A welded fixture table needs stiffening across its width, under a 25 mm steel top. Up to 10,000 N may be set down over this one rib. Sizes are from the top's underside and the rib's mid-length.

- The rib spans between two side plates whose inner faces are 750 mm apart, and is welded to them and to the top.
- Seven Ø28 holes in the top lie over its line, 100 mm apart, from -300 to +300. A fastener Ø40 and 40 long must fit under each.
- Each side plate has a hole on the rib's line, 75 down. Fasteners there are Ø40 and reach 20 inward.
- At mid-length it crosses a 10 mm rib that is already in place. That one is slotted from below, up to 88.8 down. This rib comes up from underneath.
- It must not hang below the side plates, which end 175 down.
- 600 a year.

The rib has to carry load and still leave every clamping hole usable. It is cut from 10 mm S355 plate, which welds to the table without trouble and needs no machining.

It is 749 long and 130 high. A length of 750 would leave no play between the side plates, and a rib cut slightly long wouldn't go in. The welds bridge the 0.5 mm at each end. Seven notches in the upper edge, 46 wide and 48 deep, clear the Ø40 fasteners, and the lands between them are welded to the top. A notch at each end, 24 deep and 46 high, does the same for the side holes. All have 10 mm corners.

At mid-length a 10.4 mm slot runs down from the notch to 89.2, so the two ribs halve into each other with 0.4 mm of play. That leaves a strip 40.8 high. With 10,000 N at mid-span the moment is 1,875 N m. Over the 122 mm between top and strip this gives 15.4 kN, or 38 MPa.

The model, in build123d:

```python
"""Cross rib."""

from functools import cache
from build123d import *

TABLE_SIDE = 200
TABLE_W = 800
PLATE_T = 25
GRID = 100
ROOM_W = TABLE_W - 2 * PLATE_T
RIB_T = 10
RIB_H = 130
RIB_PLAY = 0.4
RIB_END_PLAY = 0.5  # at each side plate; the welds bridge it
NOTCH_W, NOTCH_H = 46, 48  # room for a bolt behind each hole that a rib passes


def rib(length, slots):
    """A rib, with its upper edge on y = 0. Slots (x, y) halve it into the ribs that cross it."""
    with BuildPart() as plate:
        with BuildSketch():
            Rectangle(length, RIB_H, align=(Align.CENTER, Align.MAX))
            with GridLocations(GRID, 0, int(length / GRID), 1):
                RectangleRounded(NOTCH_W, 2 * NOTCH_H, 10, mode=Mode.SUBTRACT)
            with Locations(*[(end * length / 2, PLATE_T - TABLE_SIDE / 2) for end in (-1, 1)]):
                RectangleRounded(NOTCH_H, NOTCH_W, 10, mode=Mode.SUBTRACT)
            with Locations(*slots):
                Rectangle(RIB_T + RIB_PLAY, RIB_H - NOTCH_H + RIB_PLAY, mode=Mode.SUBTRACT)
        extrude(amount=RIB_T)
    return plate.part


@cache
def make_cross_rib():
    return rib(ROOM_W - 2 * RIB_END_PLAY, [(0, -NOTCH_H)])


result = make_cross_rib()
```
